- Holds one side of a lift actuator's lower eye. Datum: the eye pin's axis; x forward, z up.
- Pin: a 12 mm shoulder screw with a 50 mm shoulder, through two plates 49.5 mm wide overall; the actuator's eye between them is 23.6 mm wide.
- Mounting face at x = -46: M6 screws come through at z = 2, 25 and 48; 5 mm dowels stand out 10 mm at z = -24 and 37.
- This face rises by up to 50 mm with the part. A fixed sheet panel stands between x = -20.9 and -19, and its lower edge is at z = 38 when the part is fully down.
- Load: 2.2 kN on this plate at the actuator's peak, down and back, 17 to 22 degrees off vertical.
- Wet concrete; 80 a year.

The panel shapes this plate. When it rises 50 mm, the panel's edge comes to 12 mm below the pin, so an 11 mm wide notch runs down to 14 mm below it. The mounting foot passes behind the panel and the eye in front of it.

All load then crosses the neck under the notch, 24 mm deep and 12.7 mm thick. At its rear end the moment is 38 N m at most, since the backward push relieves the downward one. That gives about 33 MPa with the direct load, and 5 mm radii soften the notch's corners.

Two plates of 12.7 mm leave 24.1 mm for the 23.6 mm eye. The material is 6061-T6, laser cut. The foot is milled, with one round dowel seat and one slot, and the 12 mm eye is reamed from those seats so that both plates line up. Paint protects it from slurry.

The model, in build123d:

```python
"""Clevis plate."""

from build123d import *

T13 = 12.7
COARSE = {3: 0.5, 4: 0.7, 5: 0.8, 6: 1, 8: 1.25, 10: 1.5, 12: 1.75, 14: 2, 16: 2}  # ISO 261 pitches
LEAD_IN = 0.5
DOWEL, DOWEL_L = 5, 20  # ISO 2338, two in each plate that carries a pivot or a guide
DOWEL_SLOT = (DOWEL + 1, DOWEL + 0.02, DOWEL_L / 2 + 1)  # the second dowel's seat: length, width, depth
FOOT_PIN = (296, 870)
EYE_D = 12
CARRIAGE_X = 250
CLEVIS_SCREWS = (2, 25, 48)
CLEVIS_DOWELS = (-24, 37)
X = Vector(1, 0, 0)
Y = Vector(0, 1, 0)
DOWN = (Align.CENTER, Align.CENTER, Align.MAX)


def aim(spot, way):
    """A place at spot whose z points that way."""
    return Location(Plane(spot, z_dir=way))


def holes(d, depth, way, *spots):
    """Holes in a face that looks that way."""
    with Locations(*[aim(s, way) for s in spots]):
        Cylinder(d / 2, depth, align=DOWN, mode=Mode.SUBTRACT)


def tapped(size, depth, way, *spots):
    """Blind threads, drilled three pitches deeper."""
    holes(size, depth, way, *spots)
    holes(size - COARSE[size], depth + 3 * COARSE[size], way, *spots)


def led_in(d, depth, way, *spots):
    """Seats with a chamfer at the mouth."""
    holes(d, depth, way, *spots)
    with Locations(*[aim(s, way) for s in spots]):
        Cone(d / 2, d / 2 + LEAD_IN, LEAD_IN, align=DOWN, mode=Mode.SUBTRACT)


def dowelled(way, seat, slot):
    """Blind seats for a pair of dowels. The round one, drilled 0.5 deeper than it is reamed, locates; a slot in line with it only clocks."""
    holes(DOWEL, DOWEL_L / 2 + 1.5, way, seat)
    holes(DOWEL - 0.2, DOWEL_L / 2 + 2, way, seat)
    length, width, depth = DOWEL_SLOT
    with BuildSketch(Plane(slot, x_dir=Vector(slot) - Vector(seat), z_dir=way)) as sketch:
        SlotOverall(length, width)
    extrude(sketch.sketch, -depth, mode=Mode.SUBTRACT)


def outline(corners, r=0, plane=Plane.XY):
    """A polygon with corners rounded by r, or by a corner's third number."""
    with BuildSketch(plane) as sketch:
        with BuildLine():
            Polyline(*[c[:2] for c in corners], close=True)
        make_face()
        for c in corners:
            if radius := c[2] if len(c) > 2 else r:
                fillet(sketch.vertices().sort_by_distance((*c[:2], 0))[0], radius)
    return sketch.sketch


foot = CARRIAGE_X - FOOT_PIN[0]
with BuildPart() as plate:  # the notch lets it ride up in front of the panel
    extrude(outline([(foot, -38), (0, -38, 12), (16, -8, 12), (16, 16, 14), (-15, 16, 5), (-15, -14, 5), (-26, -14, 5), (-26, 58, 4), (foot, 58)], plane=Plane.XZ), T13 / 2, both=True)
    led_in(EYE_D, T13, -Y, (0, -T13 / 2, 0))
    tapped(6, 14, -X, *[(foot, 0, z) for z in CLEVIS_SCREWS])
    dowelled(-X, *[(foot, 0, z) for z in CLEVIS_DOWELS])

result = plate.part
```
